Please design the fastener that holds three stacked beams at the neck of a toy blaster's grip frame. The owner pushes it in by thumb, without tools, and must be able to pull the beams apart again many times. Take the joint between the first and second beam as zero. One beam lies on one side of it and two on the other, each 6.35 mm thick. Their holes line up, 4.2 mm in diameter, and each has a seat 5.0 mm wide and 0.9 mm deep at both of its faces. Nothing may stand proud of the outer faces: another piece lies against one, and hands touch the other. Pushing it in may take 90 N at most. Allow for 50 N of shear at either joint, the whole of a hard squeeze on the trigger. It is used indoors. Four go into each kit here, and two more of the same pin, in orange, serve as its rear sights: 300,000 a year.

Repeated snapping calls for a tough, springy, slippery plastic, so the pin is moulded in acetal. A 4.9 mm collar, 1.5 mm thick, hides in the two seats at the zero joint and sets the depth. From it a split stud runs through the single beam and a longer one through the pair. Each ends 0.1 mm below the outer face, with lips 4.85 mm across that catch in the last seat.

The middle beam needs a hold of its own, so a low bead of 4.35 mm sits where the two far beams meet. On a solid shank that bead would be stiff to push through. A window 1.6 mm wide and 5.8 mm long under it lets the walls give. I estimate 75 N to push in, still to be tested.

At the window about 6.8 mm² remains, so 50 N of shear is 7 MPa. The mould parts along the axis, with slots and window along the pull. The gate sits on a flat of the collar, so its stub stays clear of the seat.

The part in FreeCAD (millimetres):

```python
"""Long pin."""

import FreeCAD as App
import Part
from FreeCAD import Vector

P = 12.7  # hole pitch
H = P / 2  # beam thickness, half a pitch
HOLE = 4.2
PIN, LIP, PIN_TIP, PIN_SLOT, PIN_PRONG = 4.1, 4.85, 3.8, 1.2, 5  # the end in the single beam takes about 40 N to push in, 60 N to pull out
LONG_PIN_PRONG, PIN_WINDOW, PIN_BEAD = 4.6, (1.6, 5.8), 4.35  # the middle bead is low, so that a thumb pushes it in together with the lips
COLLAR, COLLAR_THICK, COLLAR_FLATS = 4.9, 1.5, 4.2  # between the two ends of a pin; a flat keeps the gate's vestige off the seat


def box_down(width, depth, height, top):
    """A box centred on the z axis that reaches down from top."""
    return Part.makeBox(width, depth, height, Vector(-width / 2, -depth / 2, top - height))


def stud(layers=1):
    """A split stud along z that reaches through one beam or two, and catches in each. Its lips have a ramp on both sides.
    In the long one the walls of a window give way under the middle bead, and let the shorter prongs rock."""
    end, crest = layers * H, LIP / 2 + 0.04
    bead = [(PIN / 2, H - 0.93), (PIN_BEAD / 2, H - 0.35), (PIN / 2, H + 0.85)] if layers > 1 else []
    points = [(0, -0.5), (PIN / 2, -0.5), *bead, (PIN / 2, end - 0.92), (crest, end - 0.68), (PIN_TIP / 2, end - 0.1), (0, end - 0.1)]
    profile = Part.makePolygon([Vector(x, 0, z) for x, z in points + points[:1]])
    part = Part.Face(profile).revolve(Vector(0, 0, 0), Vector(0, 0, 1), 360)

    # squeezed together, the two lips fit the hole
    r = (HOLE - 0.02) / 2
    x = LIP / 2 - r
    slot = Part.Wire([
        Part.LineSegment(Vector(-x, -r, -end), Vector(x, -r, -end)).toShape(),
        Part.Arc(Vector(x, -r, -end), Vector(x + r, 0, -end), Vector(x, r, -end)).toShape(),
        Part.LineSegment(Vector(x, r, -end), Vector(-x, r, -end)).toShape(),
        Part.Arc(Vector(-x, r, -end), Vector(-x - r, 0, -end), Vector(-x, -r, -end)).toShape(),
    ])
    part = part.common(Part.Face(slot).extrude(Vector(0, 0, 3 * end)))

    part = part.cut(box_down(PIN_SLOT, 2 * LIP, LONG_PIN_PRONG if bead else PIN_PRONG, end))
    if bead:
        part = part.cut(box_down(PIN_WINDOW[0], 2 * LIP, PIN_WINDOW[1], end - LONG_PIN_PRONG - 0.9))
    return part.removeSplitter()


layers = 2

collar = Part.makeCylinder(COLLAR / 2, COLLAR_THICK, Vector(0, 0, -COLLAR_THICK / 2))
collar = collar.common(box_down(COLLAR + 1, COLLAR_FLATS, COLLAR_THICK, COLLAR_THICK / 2))
pin = collar.fuse(stud(layers)).removeSplitter()
pin = pin.fuse(stud().rotated(Vector(0, 0, 0), Vector(1, 0, 0), 180)).removeSplitter()

result = pin
Part.show(result)
```
